Inside a tracked robot, a slipping clutch and its gear pair turn under loose wiring. A cover must stop a sagging lead from reaching the teeth.

All sizes are in mm from the front axle and the robot's centre plane, on the left side:
- clutch gear 42 wide on the axle, 40.7 to 52.7 out; beside it a pressure plate 41 wide, to 57.4 out;
- pinion 22 wide, 30 behind the axle, 39.2 to 52.7 out;
- a motor mount, 27 to 35 out, whose flat top is 23.5 above the axle, with M2.5 threads at 31 out, 6 ahead of and 10 behind the axle;
- the hull's front wall, its inner face 23 ahead of the axle, with a lamp lead's grommet up to 29.5 out; above, the hull's rim reaches back to 15.5 ahead of the axle, its underside 36 above the axle.

The only load is the weight of leads. The parts below run dry, so nothing may drip on them. One per robot, 150 a year.

The mount's top already stands 2.5 mm above the highest teeth, so the cover can be a flat plate with no bends. I laser-cut it from 1.21 mm 5052 sheet, 68 x 32.5 mm, with 4 mm corners.

It runs from 27.5 to 60 mm out, past the pressure plate, and from 22 mm ahead of the axle to 46 mm behind it, past the pinion. At 14 mm ahead the gear's teeth have already fallen to about 16 mm above the axle, but they reach 21 mm ahead of it, so a plate that ended there would leave 7 mm of the gear bare. A lead that sags into the 9 mm between such a plate and the front wall can reach them. Only the strip from 27.5 to 31 mm out ends at 14 mm, which clears the grommet by 1.5 mm; the rest runs on and leaves 1 mm to the wall. The plate goes in through the hull's mouth, set back by 7 mm, and slides forward under the rim.

Two M2.5 screws through 2.9 mm holes hold it along one side, and it overhangs the mount by 25 mm. That is enough for a few grams of wire. It needs no lubricant or coating that could drip on the clutch.

The part in FreeCAD (millimetres):

```python
"""Clutch guard. z = 0 is its underside, on the mount's top, 23.5 above the axle; x is negative to the left of the centre plane, y negative ahead of the axle."""

import FreeCAD as App
import Part
from FreeCAD import Vector

COVER_CLEAR = 2.9
MOUNT_T = 8
FLIPPER_MOUNT_X = -27
CLUTCH_GUARD, CLUTCH_GUARD_T, CLUTCH_GUARD_SCREWS = (-60, -27.5, -14, 46), 1.21, (-6, 10)
CLUTCH_GUARD_FRONT = (-60, -31, -22, 0)  # runs on over the gear's front teeth, beside the lamp lead's grommet


def rounded_plate(box, thickness, radius):
    """A plate on z = 0 over a rounded rectangle (x from, x to, y from, y to)."""
    x0, x1, y0, y1 = box
    plate = Part.makeBox(x1 - x0, y1 - y0, thickness, Vector(x0, y0, 0))
    corners = [e for e in plate.Edges if abs(e.Length - thickness) < 1e-6]
    return plate.makeFillet(radius, corners)


CLUTCH_GUARD_HOLES = [(FLIPPER_MOUNT_X - MOUNT_T / 2, y) for y in CLUTCH_GUARD_SCREWS]

guard = rounded_plate(CLUTCH_GUARD, CLUTCH_GUARD_T, 4)
guard = guard.fuse(rounded_plate(CLUTCH_GUARD_FRONT, CLUTCH_GUARD_T, 4)).removeSplitter()
for x, y in CLUTCH_GUARD_HOLES:
    guard = guard.cut(Part.makeCylinder(COVER_CLEAR / 2, CLUTCH_GUARD_T, Vector(x, y, 0)))

result = guard
Part.show(result)
```
